- Carries a drone's satellite receiver and compass clear of the deck.
- Foot: a socket 7.2 mm across and 20 mm deep, whose floor is 8 mm above the deck. An M3 set screw enters it from the +y side, 11 mm above that floor.
- Head: a plastic shell with the receiver, about 40 g in all. Its shelf rests on the part's upper end, 136 mm above the deck, and its 7.5 mm socket takes the last 8 mm, with glue. A key on the socket's +y side reaches 2.95 mm down from the shelf; it is 3.3 mm wide there and 1.9 mm at its round tip.
- The compass must point the same way after every repair, without measuring.
- Two leads, 2.0 and 1.2 mm across, run up to the head.
- Load: about 4 N on the head in a hard landing.
- Nothing magnetic. 100 a year, outdoors.

The leads have to go up inside, so I start from tube: 7 mm outside fits the foot, and a 4 mm bore passes both leads side by side. Aluminium doesn't disturb the compass. Between the foot's floor and the head's shelf it is 128 mm long.

4 N at about 116 mm above the foot bends it with 0.46 N m, or 15 MPa. 7075 leaves plenty for knocks in handling.

Heading is carried by two cuts on the same side, both milled after sawing. At the foot, a flat 0.5 mm deep and 17 mm long meets the set screw, which turns the mast square to it. It still leaves 1 mm of wall.

At the top, a notch through the +y wall takes a key in the head. It narrows from 3.1 to 2 mm and is 3 mm deep. With one notch only, the head can't go on backward.

The taper lets the key settle without side play, but only if the mouth is narrower than the key. With a mouth of 3.4 mm the head's shelf lands on the mast first, with 0.05 mm still free on each side of the key, and in its loose socket the head can be glued on up to about 4° off either way. So the mouth is 3.1 mm wide, and the key wedges in it about 0.3 mm before the shelf lands. The head must be pressed down that last bit, with roughly 90 N at the key, which squeezes the plastic key by up to 0.1 mm on each side. The key's flanks lean about 19°, too much for friction to hold them in wet glue, and the key would push the head up again. A clamp from the foot to the still empty shell therefore stays on until the glue has cured. It presses along the mast's axis with about 200 N: the key resists on one side only, 2.6 mm off the axis, and below about 160 N the head would tip on it. So the key has no play, and the shelf sits flat on the mast and keeps the compass level while the glue cures.

The part in build123d (millimetres):

```python
"""Mast. A flat at the foot and a notch at the top, both toward +y, carry the heading up to the compass.
Its lower end is z = 0, which lies 8 mm above the deck"""

from build123d import *

MAST_D = 7
MAST_BORE = 4
MAST_LENGTH = 128
MAST_FLAT = (0.5, 17)
MAST_NOTCH = (3.1, 2, 1)  # mouth, depth to the root's centre and its radius; the head's key is 0.2 wider than the mouth, and wedges in it


def tube(d, bore, length, plane=Plane.XY):
    with BuildPart() as length_of_tube:
        with BuildSketch(plane):
            Circle(d / 2)
            Circle(bore / 2, mode=Mode.SUBTRACT)
        extrude(amount=length)
    return length_of_tube.part


def mast_notch(end, less=0):
    """The tapered notch in the mast's upper end, seen from +y; less is taken off all round."""
    mouth, depth, root = MAST_NOTCH
    with BuildSketch(Plane.XZ) as notch:
        Polygon((less - mouth / 2, end), (less - root, end - depth), (root - less, end - depth), (mouth / 2 - less, end), align=None)
        with Locations((0, end - depth)):
            Circle(root - less)
    return notch.sketch


with BuildPart() as mast:
    add(tube(MAST_D, MAST_BORE, MAST_LENGTH))
    with Locations((0, MAST_D / 2 - MAST_FLAT[0])):
        Box(MAST_D, MAST_D, MAST_FLAT[1], align=(Align.CENTER, Align.MIN, Align.MIN), mode=Mode.SUBTRACT)
    extrude(mast_notch(MAST_LENGTH), amount=MAST_D, dir=(0, 1, 0), mode=Mode.SUBTRACT)

result = mast.part
```
